Two upright side plates carry a robot's arms. This piece ties them together at the rear and holds a circuit board and the back cover. Datum: the neck axis at floor level, x aft, millimetres. The side plates' outer faces are at y ±84 and their rear edges at x 59. Each offers two M4 threads at x 45, z 1,015 and 1,070. Outside them, the shoulder drives need all the room above z 1,095 ahead of x 55.

On the rear face, at x 68, the back cover's four M4 screws come at y ±55, z 1,061 and 1,145. The board's M3 standoffs come at y ±42, z 1,053 and 1,153. A cable clip's M4 standoff stands on the front face, at y −10.5, z 1,078. A bundle of motor leads must pass through below z 1,045. A sideways pull on one hand puts up to 22 N m into its side plate, leaning it over. Make 100 a year, for indoor use.

The load tries to lean a side plate over, so I set a flat web square across both plates, where it works in its own plane. The web is 4 mm 5052 aluminium, with its front face at x 64, just behind the side plates' edges. Two flanges fold forward over their outsides with 0.1 mm to spare.

Each flange takes two M4 screws, 55 mm apart, so 22 N m puts 22,000 / 55 = 400 N on each, which an M4 carries easily. The flanges end at z 1,085, below the shoulder drives, and the web alone runs on up to 1,165 to reach the upper screws of board and cover.

All threads for cover, board and clip are tapped straight into the 4 mm sheet. A 90 × 24 mm window with 10 mm corners, centred at z 1,026, passes the leads. Laser cutting, tapping and two bends make the whole piece.

CAD program (CadQuery, mm):

```python
"""Cross plate. Braces the cheeks, carries the motion board and the back."""

import math
import cadquery as cq

BOND = 0.1
BACK_PLATE_Z = 1103
CLEAR = {3: 3.4, 3.5: 3.8, 4: 4.5, 4.2: 4.5, 5: 5.5, 6: 6.6, 10: 10.5}
PLATE_T, PLATE_R = 4, 5
CHEEK_Y = 80
CROSS_X, CROSS_Z0, CROSS_Z1, CROSS_FLANGE_Z, CROSS_FLANGE_X, CROSS_SCREWS = 64, 1000, 1165, 1085, 36, [(45, 1015), (45, 1070)]
CROSS_WAY_Z = 1026
CROSS_WAY = (90, 24)
CLIP_Z = 1078
CLIP_SCREW = 10.5
MOTION_BOARD_HOLES = (84, 100)
BACK_LEGS = (110, 84)
SIDES = (-1, 1)  # left, right


def grid(wide, high, x=0, y=0):
    return [(x + i * wide / 2, y + j * high / 2) for i in SIDES for j in SIDES]


MOTION_BOARD_SCREWS = grid(*MOTION_BOARD_HOLES, y=BACK_PLATE_Z)

t, r = PLATE_T, PLATE_R
half = CHEEK_Y + PLATE_T + BOND - r

side = [(half, CROSS_Z0), (half, CROSS_FLANGE_Z + 4), (half - 14, CROSS_FLANGE_Z + 18), (half - 14, CROSS_Z1)]
way = (
    cq.Workplane("YZ", origin=(CROSS_X, 0, CROSS_WAY_Z))
    .rect(*CROSS_WAY)
    .extrude(t)
    .edges("|X")
    .fillet(10)
)
plate = (
    cq.Workplane("YZ", origin=(CROSS_X, 0, 0))
    .polyline(side + [(-u, v) for u, v in side[::-1]])
    .close()
    .extrude(t)
    .edges("|X and >Z")
    .fillet(5)
    .cut(way)  # cables
    .pushPoints([*grid(*BACK_LEGS, y=BACK_PLATE_Z), (-CLIP_SCREW, CLIP_Z)])
    .circle(4 / 2)
    .cutBlind(t)
    .pushPoints(MOTION_BOARD_SCREWS)
    .circle(3 / 2)
    .cutBlind(t)
)

# the bend and its flange, seen from above
bend_x, diagonal = CROSS_X - r, math.sqrt(0.5)
lip = (
    cq.Workplane("XY", origin=(0, 0, CROSS_Z0))
    .moveTo(CROSS_X, half)
    .lineTo(CROSS_X + t, half)
    .threePointArc((bend_x + (r + t) * diagonal, half + (r + t) * diagonal), (bend_x, half + r + t))
    .lineTo(CROSS_FLANGE_X, half + r + t)
    .lineTo(CROSS_FLANGE_X, half + r)
    .lineTo(bend_x, half + r)
    .threePointArc((bend_x + r * diagonal, half + r * diagonal), (CROSS_X, half))
    .close()
    .extrude(CROSS_FLANGE_Z - CROSS_Z0)
    .edges("|Y and <X")
    .fillet(4)
)
screws = cq.Workplane("XZ").pushPoints(CROSS_SCREWS).circle(CLEAR[4] / 2).extrude(CHEEK_Y + 15, both=True)

result = plate.union(lip).union(lip.mirror("XZ")).cut(screws)
```
